This part joins a robot's chassis to the upright loop that holds the dishes, and it shields a 110 × 76 mm circuit board, centred below it, from drips. Datum: centre of the posts' upper ends, y rearward, z up, in mm.

- Four posts with M8 threads at x ±112, y ±45.
- The loop stands on two curved bars, 20 wide. Four M6 bolts join them at x ±80, y ±85, z 72.5. Each bar's underside slopes up and outward by 26° there.
- The loop's skin has 64 mm round holes at x ±80, y ±79. Whatever reaches the bars must pass through them as the loop is lowered.
- A plug holder hangs underneath on M4 screws at x ±30, y 40.
- All of it sits inside a neck of 160 inner radius.
- Loads: 40 kg of loop and dishes, plus a 50 N push 440 above the bolts.
- 200 a year.

The deck has to lie flat on four posts and still meet four sloping seats 72 mm higher. Folding both from one 3 mm S355 sheet avoids welding: a channel with four ears that rise from its sides and bend outward to the bars' 26°.

An ear takes 98 N of weight, and the push adds 65 N. That load sits 24 mm outside the ear's upright part. The push also bends each ear over with 12.5 N, 52.5 mm above the cut-down sides: (163 × 24 + 12.5 × 52.5) / 66 mm³ = 69 MPa, a fifth of the steel's yield strength of 355 MPa. The ears are 44 mm wide. With their bent ends they pass the 64 mm holes with about 2 mm to spare, so the loop drops straight over them.

Between the ears the sides are cut down to 20 mm, which still stiffens the flat part, and the cuts have 5 mm corners. The deck measures 252 × 126 mm and is closed except for screw holes, so it roofs the circuit board.

Pressed-in M6 nuts in the ears let the bolts be driven from inside the loop. The plug holder gets M4 nuts in the same way.

The model, in CadQuery:

```python
"""Top deck. A channel on four posts that roofs the circuit board; its four ears reach into the loop and lie under its bars. Here z counts from the floor, and the posts' upper ends lie at z 360."""

import math
import cadquery as cq

WALL = 3  # formed ABS shells
TAPE = 0.1  # adhesive film on the loop's bars
LOOP_Z, LOOP_STRAIGHT = 689, 164
OPENING_R = 183
RIB_X = 80
RIB_T = 8
BOLT_ANGLE = 26
SHEET = 3
POST_X = 112
POST_Y = 45
TOP_DECK_Z = 360
TOP_DECK_HALF, CRADLE_Y, EAR_W = 126, 63, 44
SOCKET_SCREW_Y = 40
SOCKETS = {"signals": 0, "camera": 30, "screen": -30}
CLEARANCE = {3: 3.4, 4: 4.5, 5: 5.5, 6: 6.6, 8: 9}
CLINCH = {3: (4.2, 6.3, 1.5), 4: (5.4, 7.9, 2), 6: (8.7, 11, 4)}  # shank, body, height


def sin(degrees):
    return math.sin(math.radians(degrees))


def cos(degrees):
    return math.cos(math.radians(degrees))


def tan(degrees):
    return math.tan(math.radians(degrees))


def corners(width, length, x=0, y=0):
    return [(x + i * width / 2, y + j * length / 2) for i in (1, -1) for j in (1, -1)]


def folded(thickness, *points):
    """The section of sheet along a middle line, bent at an inside radius of one thickness."""
    points = [cq.Vector(*p) for p in points]
    ways = [(b - a).normalized() for a, b in zip(points, points[1:])]
    turns = list(zip([ways[0], *ways], [*ways, ways[-1]]))
    across = [cq.Vector(-(a + b).y, (a + b).x) * (thickness / 2 / (1 + a.dot(b))) for a, b in turns]
    edge = [p + n for p, n in zip(points, across)] + [p - n for p, n in zip(points, across)][::-1]
    section = cq.Sketch().polygon([*edge, edge[0]]).reset()
    for point, n, (a, b) in list(zip(points, across, turns))[1:-1]:
        inward = n if a.cross(b).z > 0 else n * -1
        for corner, radius in ((point + inward, thickness), (point - inward, 2 * thickness)):
            section = section.vertices(cq.selectors.NearestToPointSelector(corner.toTuple())).fillet(radius).reset()
    return section


def on_lining(x, side, z, radius=OPENING_R):
    """A plane in one of the loop's round ends that looks toward that end's centre; side is 1 at the rear."""
    centre = math.copysign(LOOP_STRAIGHT / 2, z)
    out = cq.Vector(0, side * math.sqrt(OPENING_R**2 - (z - centre) ** 2), z - centre).normalized()
    return cq.Plane(cq.Vector(x, 0, LOOP_Z + centre) + out * radius, (1, 0, 0), out * -1)


POSTS = corners(2 * POST_X, 2 * POST_Y)
RIB_R = OPENING_R + WALL + TAPE
BOLT_Z = -LOOP_STRAIGHT / 2 - OPENING_R * cos(BOLT_ANGLE)
SIDES = (1, -1)
SOCKET_SCREWS = [(side * SOCKETS["camera"], SOCKET_SCREW_Y) for side in SIDES]
CRADLE_SEATS = [on_lining(x, side, BOLT_Z, RIB_R + RIB_T) for x, side in corners(2 * RIB_X, 2)]

middle, y = CRADLE_SEATS[0].toWorldCoords((0, 0, -SHEET / 2)), CRADLE_Y - SHEET / 2
rear = [(y, TOP_DECK_Z + SHEET / 2), (y, middle.z - (middle.y - y) * tan(BOLT_ANGLE)), (middle.y + 14 * cos(BOLT_ANGLE), middle.z + 14 * sin(BOLT_ANGLE))]
lip = TOP_DECK_Z + 20

deck = (
    cq.Workplane("YZ", origin=(-TOP_DECK_HALF, 0, 0))
    .placeSketch(folded(SHEET, *[(-y, z) for y, z in rear[::-1]], *rear))
    .extrude(2 * TOP_DECK_HALF)
)

ears = cq.Workplane(origin=(0, 0, lip)).rarray(2 * RIB_X, 1, 2, 1).rect(EAR_W, 2 * OPENING_R).extrude(100)
waste = (
    cq.Workplane(origin=(0, 0, lip))
    .box(4 * TOP_DECK_HALF, 2 * OPENING_R, 100, centered=(True, True, False))
    .cut(ears)
    .edges("|Y and <Z")
    .fillet(5)
)
deck = deck.cut(waste)

for points, d in ((POSTS, CLEARANCE[8]), (SOCKET_SCREWS, CLINCH[4][0])):
    deck = deck.cut(cq.Workplane(origin=(0, 0, TOP_DECK_Z)).pushPoints(points).circle(d / 2).extrude(SHEET))
for seat in CRADLE_SEATS:
    deck = deck.cut(cq.Workplane(seat).cylinder(3 * SHEET, CLINCH[6][0] / 2))

result = deck
```
